Two plates hold the foot of a mast brace on a spray cart; design one plate that serves on either side. Use the M8 pin's axis as datum.

The brace is a 30 mm wide tube between the plates, rising forward at 51°, and the pin clamps plates and tube together. The floor below is mild steel sheet, 3 mm thick, flat, and 39 mm under the pin. It is free from 26 mm behind the pin to 56 mm ahead of it, where upturned edges begin. Everything here is galvanised after welding.

Brace load is 360 N, push or pull, shared by the two plates. The place is wet and within reach of hands. Yearly: 120.

Each plate takes 180 N along the brace. I cut it from 4 mm mild steel, which welds to the floor and goes into the same zinc bath.

The foot is 60 mm long, from 18 mm behind the pin to 42 mm ahead, and fits between the upturned edges. The brace's pull and push bend the plate in its own plane with about 6 N m at the foot. On 4 × 60² / 6 = 2,400 mm³ that is 2.5 MPa, so the weld has an easy life.

The plate ends 16 mm above the pin, and the front edge slopes back from the foot. The 9 mm hole keeps at least 11 mm of metal on every side. Both upper corners are rounded to 12 mm for the hands that reach past.

The outline is flat and has no handed feature, so the same laser-cut piece serves left and right.

CAD program (CadQuery, mm):

```python
"""Brace lug. Built about the brace's bolt."""

import cadquery as cq

CLEAR = {3: 3.4, 4: 4.5, 5: 5.5, 6: 6.6, 8: 9, 10: 11, 12: 13, 20: 21}  # clearance holes of metric screws
TANK_TOP = 1040
STRAP_T = 3
SADDLE_Z = TANK_TOP + STRAP_T
BRACE_FOOT = (197, 1085)
LINK_T = 4

foot = SADDLE_Z + STRAP_T - BRACE_FOOT[1]
lug = (
    cq.Workplane("XZ")
    .polyline([(-18, foot), (42, foot), (10, 16), (-18, 16)])
    .close()
    .extrude(LINK_T / 2, both=True)
    .edges("|Y")
    .edges(">Z")
    .fillet(12)
    .cut(cq.Workplane("XZ").circle(CLEAR[8] / 2).extrude(LINK_T, both=True))
)

result = lug
```
